- Soft gripping face of a robot finger, for anything from card to 30 mm blocks and small round objects, without marks.
- Datum: the finger's pivot, x forward, y away from the other finger.
- Two pads, stacked, fill the 18 mm between the finger's two plates. The plates end at x = 60, and their backs curve through (0, 12.2), (40, 5.8) and (60, −5). Their gripping edges are toothed, with points at y = −9.4 near the tip and up to y = −5.5 in a hollow behind it.
- Posts 5 mm across pass through at (24.8, 1.8) and (50, −4.7).
- When shut, the pads of both fingers meet at y = −12.7.
- The finger swings 90° round a servo, and can close 2° past shut to grip thin work. The servo's front face is at x = 12.5 when shut, and its outer corner reaches 16.7 mm from the pivot.
- 2,000 a year.

Foam spreads the grip and adds friction, and at 9 mm thick it cuts cleanly on a steel-rule die. The post holes are cored afterwards in a jig. Since the outline is the same through the thickness, a pad turned over fits the other finger.

The gripping face lies at y = −12.7, so shut pads just touch, and the last 2° press them onto card. From about x = 47 to the end at 59.5 it is flat, for card and thin blocks. On a 30 mm block each finger stands about 18° open, so the hollow's front edge bears on the block and the foam gives way to it. Behind that a hollow of 25.3 mm radius, 5 mm deep at most, centres round objects.

The plates' teeth lie 3.3 mm behind the foam's face at the flat, and 2.2 mm behind it in the middle of the hollow. Work that sinks in deeper meets metal and is marked. The foam's grade is still open: it must be firm enough to stay within 2 mm at full grip, and that has to be tried before pads are ordered.

The back follows the plates' curve. The tip stops 0.5 mm short of them, so the metal takes the knocks.

The heel is shaped by the servo. It is cut to an 18 mm radius about the pivot, 1.3 mm outside the path of the servo's corner. On the gripping side it starts at x = 17, which is 4.5 mm ahead of the servo's front. The posts alone locate the pad, in holes of their own size.

CAD program (OpenSCAD, mm):

```openscad
// Foam pad.

$fn = 96;

INCH = 25.4;
BOSS_PITCH = INCH;  // between the servo's two bosses, on which the fingers pivot
SERVO_MID = BOSS_PITCH / 2;
POST_D = 5;
FINGER_L = 60;
FINGER_HUB_R = 12.2;
FINGER_BELLY = [40, 5.8];
FINGER_TIP = -5;
FINGER_HEEL = 17;
FINGER_ROOT_R = 18;
FINGER_POSTS = [[24.8, 1.8], [50, -4.7]];
PAD_T = 9;
PAD_L = 59.5;
PAD_BITE_AT = [31.5, -33];
PAD_BITE_R = 25.3;

eps = 0.01;

// The centre of the circle through three points.
function circle_centre(a, b, c) =
    let (u = b - a, v = c - a)
    a + [v.y * (u * u) - u.y * (v * v), u.x * (v * v) - v.x * (u * u)] / (2 * cross(u, v));

// The curved back, from the hub to the tip, closed along the given inner edge.
module finger_outline(inner) {
    hub = [0, FINGER_HUB_R];
    centre = circle_centre(hub, FINGER_BELLY, [FINGER_L, FINGER_TIP]);
    intersection() {
        translate(centre) circle(norm(hub - centre), $fn = 360);
        translate([0, inner]) square([PAD_L, FINGER_HUB_R - inner + 1]);
    }
}

// What the pads and upper plates leave free, to swing round the servo.
module servo_room() {
    circle(FINGER_ROOT_R, $fn = 180);
    polygon([
        [-FINGER_ROOT_R, -FINGER_ROOT_R],
        [FINGER_HEEL, -FINGER_ROOT_R],
        [FINGER_HEEL, 0],
        [FINGER_HEEL - 3, FINGER_ROOT_R],
        [-FINGER_ROOT_R, FINGER_ROOT_R]
    ]);
}

face = -SERVO_MID;  // shut, the two fingers' pads meet

translate([0, 0, -PAD_T / 2])
    linear_extrude(PAD_T)
        difference() {
            finger_outline(face);
            servo_room();
            translate(PAD_BITE_AT) circle(PAD_BITE_R, $fn = 180);
            for (at = FINGER_POSTS)
                translate(at) circle(d = POST_D);
        }
```
